Joining a robot's forearm reducer to its wrist, this part turns with both and passes up to 3,000 N m of twist and some 1,500 N m of bending at rest, or 4,000 when the drive that tilts the wrist pulls its peak. From the reducer's output face, a disc 168 mm across that stands 5 mm out of its fixed case, with twelve M10 threads on a 136 mm circle, the wrist's flange lies 34 mm ahead, with a 100 mm pilot bore 12 mm deep and sixteen M8 screws on a 180 mm circle that come from the wrist side. It also carries two 6007 bearings (35 × 62 × 14 mm), starting at 98 and 152 mm, for a hollow shaft that goes in from the wrist side and is up to 48 mm across behind them; they reach into the wrist's rough neck, 86 mm wide at its narrowest, in grease, and 3,000 are needed a year.

Flange and bearing tube are one piece, so that the bearings are true to the reducer without a further joint.

The flange is 200 mm across. A recess 4 mm deep fits over the reducer's disc, and a 99.92 mm spigot centres the wrist. The M10 heads are sunk 12 mm, because the wrist's face covers them. Twelve screws at 45 kN hold 12 × 45 × 0.15 × 0.068 = 5.5 kN m by friction, against 3. The peak bending pulls at one screw with 2 × 4 / (12 × 0.068) = 9.8 kN at most, well under its 45.

The tube is 78 mm outside, 4 mm clear of the rough neck, and has an 8 mm wall round the bearings. Both sit in one 62 mm bore, finished in one pass against a shoulder, with a circlip groove in front. Behind them a 54 mm bore clears the shaft by 3 mm.

From bar, most of a 200 mm billet would become chips. Ductile iron is cast in sand on a core, then turned and drilled.

CAD program (build123d, mm):

```python
"""Wrist adapter. Its axis is Z, which points toward the wrist, with 0 at the wrist's centre: the reducer's output face lies at -246, the wrist's flange at -212."""

import math
from collections import namedtuple
from build123d import *

Cut = namedtuple("Cut", "name kind axis spots d start end core", defaults=[0])
MIDDLE = [(0, 0)]
PITCH = {4: 0.7, 5: 0.8, 6: 1, 8: 1.25, 10: 1.5, 12: 1.75, 14: 1.5, 16: 2, 20: 2.5, 24: 3}


def polar(radius, angle, centre=(0, 0)):
    return (centre[0] + radius * math.cos(math.radians(angle)), centre[1] + radius * math.sin(math.radians(angle)))


def circle(radius, count, first=0, centre=(0, 0)):
    return [polar(radius, first + 360 * k / count, centre) for k in range(count)]


def oblong(u0, v0, u1, v1, r=0):
    return [(u0, v0, r), (u1, v0, r), (u1, v1, r), (u0, v1, r)]


FOREARM = 1280
LEAD = 0.6  # lead-in of seats, spigots and shafts
SLIP = 0.04
TURNING_SEAT = 0.011  # M6: a seat that turns under the load, where the outer ring would creep
BORE_CLIPS = {42: (1.75, 44.5, 1.85), 62: (2, 65, 2.15)}  # DIN 472: thickness, and the groove's diameter and width
BEARINGS = {"6004": (20, 42, 12), "6007": (35, 62, 14), "6804": (20, 32, 7), "6816": (80, 100, 10), "6902": (15, 28, 7),
            "6211 2RS": (55, 100, 21),
            "6004 2RS": (20, 42, 12), "6007 2RS": (35, 62, 14), "6010 2RS": (50, 80, 16)}  # bore, outside diameter, width


def seat_bore(size, start, end):
    return [((BEARINGS[size][1] - TURNING_SEAT) / 2, level) for level in (start, end)]


def clip_groove(size, axis, face, way, spots=MIDDLE):
    """For the circlip that lies on that face of a bearing."""
    _, d, wide = BORE_CLIPS[BEARINGS[size][1]]
    return Cut("circlip groove", "groove", axis, spots, d, face + way * wide, face)


J4_OUTPUT = 1034
J4_CARRIER_SCREWS = circle(68, 12, 15)
WRIST_FACE = -212
WRIST_PILOT_D = 100
ADAPTER_FACE = J4_OUTPUT - FOREARM
NOSE_BEARINGS, NOSE_END = (-94, -148), -73
NOSE_CLIP = NOSE_BEARINGS[0] + BEARINGS["6007"][2]
ADAPTER_OUTSIDE = [(100, ADAPTER_FACE - 4), (100, WRIST_FACE), *[(WRIST_PILOT_D / 2 - SLIP, WRIST_FACE + x) for x in (0, 10)], (39, WRIST_FACE + 10), (39, NOSE_END)]
ADAPTER_INSIDE = [(84, ADAPTER_FACE - 4), (84, ADAPTER_FACE), (27, ADAPTER_FACE), (27, NOSE_BEARINGS[1]), *seat_bore("6007", NOSE_BEARINGS[1], NOSE_END)]
WRIST_SCREWS = circle(90, 16, 11.25)
ADAPTER_CUTS = [
    Cut("carrier screw seats", "sink", "Z", J4_CARRIER_SCREWS, 18, WRIST_FACE, WRIST_FACE - 12),
    Cut("carrier screws", "drill", "Z", J4_CARRIER_SCREWS, 11, ADAPTER_FACE, WRIST_FACE - 10),
    Cut("wrist screws", "tap", "Z", WRIST_SCREWS, 8, WRIST_FACE, WRIST_FACE - 21),
    clip_groove("6007", "Z", NOSE_CLIP, 1),
]


def point(axis, level, spot=(0, 0)):
    u, v = spot
    return Vector({"X": (level, u, v), "Y": (u, level, v), "Z": (u, v, level)}[axis[-1]])


def across(axis, level):
    return {"X": Plane.YZ.offset(level), "Y": Plane.XZ.offset(-level), "Z": Plane.XY.offset(level)}[axis]


def rounds(corners):
    """Each corner as the start, middle and end of its arc, and the radius, positive where it turns left."""
    arcs = []
    for before, (u, v, *r), after in zip([corners[-1], *corners], corners, [*corners[1:], corners[0]]):
        here = Vector(u, v)
        if not r or not r[0]:
            arcs.append((here, here, here, 0))
            continue
        back, on = (Vector(*before[:2]) - here).normalized(), (Vector(*after[:2]) - here).normalized()
        half = math.acos(back.dot(on)) / 2
        leg, rise = r[0] / math.tan(half), r[0] / math.sin(half) - r[0]
        arcs.append((here + back * leg, here + (back + on).normalized() * rise, here + on * leg, math.copysign(r[0], on.cross(back).Z)))
    return arcs


def outline(plane, corners):
    arcs = rounds(corners)
    with BuildSketch(plane) as sketch:
        with BuildLine():
            for (start, middle, end, r), following in zip(arcs, [*arcs[1:], arcs[0]]):
                if r:
                    ThreePointArc(start, middle, end)
                Line(end, following[0])
        make_face()
    return sketch.sketch


def prism(axis, start, end, corners, draft=0, edge=0, both=False):
    """An outline extruded from start to end, narrowing by its draft, with the far edge (or both) rounded."""
    with BuildPart() as block:
        extrude(outline(across(axis, start), corners), abs(end - start), dir=point(axis, end - start).normalized(), taper=draft)
        if edge:
            ends = block.faces().sort_by(Axis((0, 0, 0), point(axis, end - start)))
            fillet(ends[-1].edges() + (ends[0].edges() if both else []), edge)
    return block.part


def turned(axis, profile, spot=(0, 0)):
    """A profile revolved about an axis through the spot."""
    origin, out = point(axis, 0, spot), point(axis, 0, (0, -1))
    with BuildPart() as body:
        revolve(outline(Plane(origin, x_dir=out, z_dir=out.cross(point(axis, 1))), profile), Axis(origin, point(axis, 1)))
    return body.part


def ring(bore, d, start, end):
    return [(bore / 2, start), (d / 2, start), (d / 2, end), (bore / 2, end)]


def cut_profile(cut):
    """What the tools of a round cut take away."""
    way, r = math.copysign(1, cut.end - cut.start), cut.d / 2
    if cut.kind == "seat":
        return [(0, cut.start), (r + LEAD, cut.start), (r, cut.start + way * LEAD), (r, cut.end), (0, cut.end)]
    if cut.kind == "spigot":
        return [(r - LEAD, cut.start), (cut.core / 2, cut.start), (cut.core / 2, cut.end), (r, cut.end), (r, cut.start + way * LEAD)]
    if cut.kind in ("back", "gland", "trough"):
        return ring(cut.d, cut.core, cut.start, cut.end)
    if cut.kind in ("face", "sink", "hole", "under", "groove"):
        return ring(0, cut.d, cut.start, cut.end)
    d, deep = pilot_drill(cut)
    floor = cut.start + way * deep
    return [(0, cut.start), (r, cut.start), (r, cut.end), *[(d / 2, cut.end), (d / 2, floor)] * (cut.kind != "drill"), (0, floor + way * 0.3 * d)]


def pilot_drill(cut):
    """Size and depth of the drill that a hole begins with."""
    deep = abs(cut.end - cut.start)
    if cut.kind == "tap":
        return round(cut.d - PITCH[cut.d] + 0.01, 1), deep + 3 * PITCH[cut.d]
    return (cut.d - (0.2 if cut.d <= 13 else 0.5), deep + 1) if cut.kind == "ream" else (cut.d, deep)


def machine(cuts):
    """Takes the listed faces, seats and holes out of the part that is being built."""
    tools = []
    for cut in cuts:
        if cut.kind in ("flat", "window", "walls"):
            tools.append(prism(cut.axis, cut.start, cut.end, oblong(*cut.spots[0], *cut.spots[1], cut.d / 2)))
        else:
            tool = turned(cut.axis, cut_profile(cut))
            tools += [Pos(point(cut.axis, 0, spot)) * tool for spot in cut.spots]
    if tools:
        add(tools, mode=Mode.SUBTRACT)


def broken(side, outward, lead=LEAD):
    """One side of a turned piece, listed toward +z, with a lead-in on every edge that stands out."""
    steps = [(side[0][0] - outward, side[0][1]), *side, (side[-1][0] - outward, side[-1][1])]
    points = []
    for (r0, z0), (r, z), (r1, z1) in zip(steps, steps[1:], steps[2:]):
        if r and z0 == z and (r - r0) * outward > lead:
            points += [(r - outward * lead, z), (r, z + lead)]
        elif r and z1 == z and (r - r1) * outward > lead:
            points += [(r, z - lead), (r - outward * lead, z)]
        else:
            points.append((r, z))
    return points


def lathed(outside, inside=None):
    inside = inside or [(0, outside[0][1]), (0, outside[-1][1])]
    return turned("Z", broken(outside, 1) + broken(inside, -1)[::-1])


blank = lathed(ADAPTER_OUTSIDE, ADAPTER_INSIDE)
cuts = ADAPTER_CUTS

with BuildPart() as piece:
    add(blank)
    machine(cuts)

result = piece.part
```
